- Two of these join the rear wall of a tracked cleaning machine to its side rails, one at each rear corner; 600 a year.
- Measure x forward from the wall's inner face, y outboard from the rail's outer face, z up from the glass (mm).
- Rear wall: 3 thick, z 39 to 133, reaching out to y 20. Its 6.6 holes lie at y 10: z 49 and 122 for fixing, z 62 for a track tension screw that must pass freely.
- Rail: M6 slots at x 12.5, z 74 and 105; nuts can be held behind it. Its flanges begin at x 26.25, and it may shift 1.25 lengthwise.
- The deck beside it has its top at z 133 and its edge at y 20; the corner should finish flush.
- Load: the tension screw's head presses the wall forward with about 330 N at peak drive.
- Outdoors, wet.

Screws arrive from two directions at right angles, and the wall is pressed against this corner. A solid block suits that better than a folded bracket, which would need loose nuts behind the wall. I saw it from 25 × 20 mm 6061 flat bar, 94 mm long, so it fills the corner from z 39 to 133 and ends flush with the deck. At 25 mm deep it keeps 1.25 mm from the rail's flanges, just the rail's shift.

The wall's two screws go into M6 threads tapped right through, so no nut is needed there. The rail's two screws and the tension screw pass through 6.6 mm holes. The closest crossing, between z 62 and z 74, leaves 12 − 6.6 = 5.4 mm of metal.

330 N at z 62 bends the post about the rail's screw at z 74: 330 × 12 = 3960 N mm on 2045 mm³ (25 × 20 mm less the screw's hole) is 1.9 MPa, so the screws set the size, not the load. All holes are drilled in one jig. The post is powder coated.

CAD program (build123d, mm):

```python
"""Corner post. x and y start at its middle, which is x 12.5, y 10 in the brief; z is up from the glass."""

from functools import cache
from build123d import *

Z = Vector(0, 0, 1)
CLEAR = {3: 3.4, 4: 4.5, 5: 5.5, 6: 6.6, 8: 8.5, 10: 10.5}
DECK_Z = 133
POST_L, POST_W, POST_R, POST_Z = 25, 20, 1, 39
POST_SIDE_Z, POST_END_Z = (74, 105), (49, 122)
AXLE_Z = 62


def level(z):
    return Plane.XY.offset(z)


def shape(plane, *corners):
    """A closed outline through (u, v) or (u, v, corner radius)."""
    with BuildSketch(plane) as sketch:
        Polygon(*[c[:2] for c in corners], align=None)
        for c in corners:
            if len(c) == 3 and c[2]:
                fillet(sketch.vertices().sort_by_distance((c[0], c[1], 0))[0], c[2])
    return sketch.sketch


def patch(plane, u, v, r=0):
    """A rectangle over two spans."""
    return shape(plane, (u[0], v[0], r), (u[1], v[0], r), (u[1], v[1], r), (u[0], v[1], r))


def circles(plane, d, *centres):
    with BuildSketch(plane) as sketch:
        with Locations(*(centres or [(0, 0)])):
            Circle(d / 2)
    return sketch.sketch


@cache
def make_corner_post():
    with BuildPart() as post:
        extrude(patch(level(POST_Z), (-POST_L / 2, POST_L / 2), (-POST_W / 2, POST_W / 2), POST_R), DECK_Z - POST_Z, Z)
        extrude(circles(Plane.XZ, CLEAR[6], *[(0, z) for z in POST_SIDE_Z]), POST_W, both=True, mode=Mode.SUBTRACT)
        extrude(circles(Plane.YZ, CLEAR[6], (0, AXLE_Z)), POST_L, both=True, mode=Mode.SUBTRACT)  # tension screw
        extrude(circles(Plane.YZ, 6, *[(0, z) for z in POST_END_Z]), POST_L, both=True, mode=Mode.SUBTRACT)  # M6
    return post.part


result = make_corner_post()
```
